Condensate and splashes run down the hood of a heated laboratory shaker and drip off its front edge. This part must lead them into the spill tray instead of the drive bay. Positions are from the top outer edge of the tray's front wall.

- Tray: the front wall is 1 mm thick and flat for 8 mm below its rim.
- Console: its rear slope falls toward the tray at 46° from a ridge 28 mm ahead and 15 mm up. The ridge's rounding ends about 2 mm below its top.
- Shut hood: the lower edge lies 16 to 24 mm ahead and 13 to 14 mm up, and must not be touched.
- The tray is 535 mm wide, with 12 mm corners; the hood's side panes are 544 mm apart.
- The gap to the console varies slightly between machines and must stay closed.
- Air to 80 °C; wiped with detergent or 70% ethanol.
- 1,500 a year.

The lip has to bridge a gap that varies and stay tight through heat and ethanol, so it is soft: EPDM. One section serves the whole width, so it is extruded and cut to 541 mm, which ends 1.5 mm from each pane, less than the width of a drop. At the tray's 535 mm, 4.5 mm of the hood's edge would lie beyond each end, and drips there would miss the lip. As the lip reaches 3 mm past each side of the tray, a 2 mm EPDM cord is glued on top at each end. It starts at the lip's end, just behind the hood's edge, and slants in across the flap to finish 5 mm inside the tray's side wall, so the drips land in the tray. The foam seals under the panes are fitted later and tucked in beneath the lip's ends, which bend.

A tongue about 2 mm thick rises forward from the tray at some 15°. Its end is cut parallel to the console's slope and drawn 1.5 mm into it, so it bears there by bending. Bent up, it touches with its lower corner, about 6 mm below the ridge, clear of the rounding, and passes some 2.5 mm under the hood, or 2 mm at its longest. Drawn only 0.3 mm in, it couldn't keep the gap closed: an extruded reach of 25 mm varies by some ±0.7 mm, which is 0.5 mm square to the slope and could leave 0.2 mm open even before the console varies. At 1.5 mm, 1 mm is left for the console.

A 2 mm leg hangs 7 mm down the tray's front wall and is glued there. The wall is flat for 8 mm, so the leg's full height lies on it. Over the rim a flap runs 12 mm inward and thins from 3 to 1.2 mm. Its top falls toward the tray, so liquid drops 11 mm inside the wall.

The model, in build123d, shows the tongue unbent:

```python
"""Drip lip, in the shaker's coordinates: y runs to the rear, z up, and the top outer edge of the tray's front wall lies at y = -236, z = 122."""

from build123d import *

LIP_X = 270.5  # half the length, 1.5 clear of the hood's side panes
TRAY_Z = 110
TRAY_H = 12
TRAY_Y = (-236, 275)
NOTCH, RIDGE = (-234, 106), (-264, 137)
CORD_T = 2
CORD_PATH = [(273.5, -260), (258.5, -215)]  # inner edge of the right cord in plan, run on past the lip, which trims it


def way(a, b):
    return (Vector(b) - Vector(a)).normalized()


def left(v):
    return Vector(-v.Y, v.X)


def shifted(path, d):
    """The polyline that runs d to the left of path."""
    normals = [left(way(a, b)) for a, b in zip(path, path[1:])]
    return [Vector(p) + (m + n) * (d / (1 + m.dot(n))) for p, m, n in zip(path, normals[:1] + normals, normals + normals[-1:])]


def on_line(a, b, y=None, z=None, off=0):
    """The point at y or z of the line that runs off to the left of a-b."""
    a, b = shifted([a, b], off)
    return a + (b - a) * ((y - a.X) / (b.X - a.X) if z is None else (z - a.Y) / (b.Y - a.Y))


def outline(points, mode=Mode.ADD):
    add(Face(Wire.make_polygon([Vector(p) for p in points])), mode=mode)


def lip_section():
    """The section unbent: the tongue's end lies 1.5 within the console."""
    rim = Vector(TRAY_Y[0], TRAY_Z + TRAY_H)
    return [*(on_line(NOTCH, RIDGE, z=RIDGE[1] - down, off=1.5) for down in (5.5, 8)), *(rim + Vector(p) for p in ((-2, 1.5), (-2, -7), (0, -7), (0, 0), (12, 0), (12, 1.2), (0, 3)))]


with BuildPart() as cord:  # glued on top, it turns the drips in from beyond the tray's side
    top = [lip_section()[k] for k in (0, -1, -2)]
    with BuildSketch(Plane.YZ):
        outline([*top, *(p + Vector(0, CORD_T) for p in reversed(top))])
    extrude(amount=LIP_X, both=True)
    with BuildSketch():
        outline([*shifted(CORD_PATH, -CORD_T), *reversed(CORD_PATH)])
    extrude(amount=200, both=True, mode=Mode.INTERSECT)

with BuildPart() as lip:  # bears on the console under the hood's edge, and leads what runs down the hood into the tray
    with BuildSketch(Plane.YZ):
        outline(lip_section())
    extrude(amount=LIP_X, both=True)
    add(cord.part)
    mirror(cord.part, about=Plane.YZ)

result = lip.part
```
